Mounting plate for about 10 kg of switchgear in a robot's cabinet, wired on the bench and then put in through the door. Datum: middle of the cabinet's upper back edge.

Six M6 standoffs in the 1.5 mm back wall hold it 12 mm off the wall's outer face, which leaves 10.5 mm free behind it, at x −528/40/608, z −280/−54. Fittings on its front: five units with M4 screws at x −485/−410/−327/−255/565, z −220/−60; a DIN rail, M4, x −90/215/520, z −140; a wire duct, M4, x −480/−130/220/560, z −252; a circuit board on M3 standoffs, x −215/−115, z −170/−110; an M5 earth stud at x 520, z −60.

The door's opening runs from z −296 to −24. Sockets in the back wall leave x −548 to 636 free. The metal units must earth through the plate. Build rate: 150 a year.

The units earth through their feet, so the plate must stay bare and still not rust. Galvanised DX51D does both without paint. It is laser-cut, with no bends.

At 1,160 × 250 mm it passes the door's opening with 22 mm to spare in height, and its ends stay 8 mm or more clear of the sockets. The 2.28 mm sheet is held at six points, through 6.6 mm holes.

All the switchgear goes on from the front. Once the plate is in the cabinet nobody can hold a nut in the 10.5 mm behind it, and the sheet is thin for M4 threads. Seventeen 5.4 mm holes therefore take self-clinching nuts. The board's standoffs and the earth stud are pressed into holes of their own. The whole panel can then be wired on the bench and fixed with six screws.

The model, in build123d:

```python
"""Backplate."""

from build123d import *

RIGHT, BACK, UP = Vector(1, 0, 0), Vector(0, 1, 0), Vector(0, 0, 1)
CUT = Mode.SUBTRACT
CLEAR = {3: 3.4, 4: 4.5, 5: 5.5, 6: 6.6, 8: 9, 12: 13.5}
CLINCH_HOLE = {4: 5.4, 5: 6.4, 6: 8.7}
STANDOFF_D = {3: 4.2, 5: 7.1, 6: 8.7}
PANEL_EARTH = (520, -60)
PANEL_X, PANEL_Z, PANEL_T, PANEL_GAP = (-540, 620), (-292, -42), 2.28, 12
PANEL_Y = -PANEL_GAP - PANEL_T
PANEL_SCREWS = [(x, z) for x in (-528, 40, 608) for z in (-280, -54)]
GEAR_Z, UNIT_SPAN = -140, 160
PANEL_UNITS = {"Y servo drive": -485, "Z servo drive": -410, "X servo drive": -327, "Braking resistor": -255, "Mains filter": 565}
DIN_SCREWS = (-90, 215, 520)
DUCT_Z = -252
DUCT_SCREWS = (-480, -130, 220, 560)
BOARD_X = -165
BOARD_HOLES = (100, 60)


def on(axis, level, points):
    """Points of a face square to an axis, from their other two coordinates."""
    return [{"x": (level, a, b), "y": (a, level, b), "z": (a, b, level)}[axis] for a, b in points]


def grid(mid, along, across):
    return [(mid[0] + a, mid[1] + b) for a in sorted({-along / 2, along / 2}) for b in sorted({-across / 2, across / 2})]


def seat(at, way, x_dir=None):
    """A place whose z points along way."""
    return Plane(at, x_dir or (RIGHT if abs(way.X) < 1e-6 else way.cross(UP)), way).location


def rect(u, v, r=0):
    return [(u[0], v[0], r), (u[1], v[0], r), (u[1], v[1], r), (u[0], v[1], r)]


def outline(corners):
    """A sketch through corners (u, v), or (u, v, radius)."""
    with BuildSketch() as flat:
        with BuildLine():
            Polyline([c[:2] for c in corners], close=True)
        make_face()
        for radius in sorted({c[2] for c in corners if len(c) > 2 and c[2]}):
            fillet([flat.vertices().sort_by_distance((*c[:2], 0))[0] for c in corners if c[2:] == (radius,)], radius)
    return flat.sketch


def slab(axis, between, shape, mode=Mode.ADD):
    """Extrudes a sketch, or a list of corners, between two levels of an axis."""
    plane, way = {"x": (Plane.YZ, RIGHT), "y": (Plane.XZ, BACK), "z": (Plane.XY, UP)}[axis]
    sketch = outline(shape) if isinstance(shape, list) else shape
    extrude(Pos(way * min(between)) * plane.location * sketch, amount=abs(between[1] - between[0]), dir=way, mode=mode)


def turned(profile, points=((0, 0, 0),), way=UP, mode=Mode.ADD):
    """Revolves a half section (radius, height along way) at each point."""
    solid = revolve(Plane.XZ.location * outline(profile), Axis.Z, mode=Mode.PRIVATE)
    with Locations([seat(p, way) for p in points]):
        add(solid, mode=mode)


HOLE_TABLE = []  # the holes of the pieces built so far, as a drawing lists them


def hole(kind, points, way, profile, **sizes):
    HOLE_TABLE.extend(dict(kind=kind, at=tuple(p), way=tuple(way), **sizes) for p in points)
    turned([(0, 0), *profile], points, way, CUT)


def drill_end(d, depth, blind):
    return [(d / 2, depth), (0, depth + 0.3 * d * blind)]


def drill(points, way, d, depth, blind=False):
    hole("drill", points, way, [(d / 2, 0), *drill_end(d, depth, blind)], d=d, depth=depth, blind=blind)


UNIT_HOLES = [p for x in PANEL_UNITS.values() for p in grid((x, GEAR_Z), 0, UNIT_SPAN)]
PANEL_NUTS = UNIT_HOLES + [(x, GEAR_Z) for x in DIN_SCREWS] + [(x, DUCT_Z) for x in DUCT_SCREWS]

with BuildPart() as plate:
    slab("y", (PANEL_Y, -PANEL_GAP), rect(PANEL_X, PANEL_Z, 4))
    drill(on("y", PANEL_Y, PANEL_SCREWS), BACK, CLEAR[6], PANEL_T)
    drill(on("y", PANEL_Y, grid((BOARD_X, GEAR_Z), *BOARD_HOLES)), BACK, STANDOFF_D[3], PANEL_T)
    drill(on("y", PANEL_Y, [PANEL_EARTH]), BACK, 5, PANEL_T)
    drill(on("y", PANEL_Y, PANEL_NUTS), BACK, CLINCH_HOLE[4], PANEL_T)

result = plate.part
```
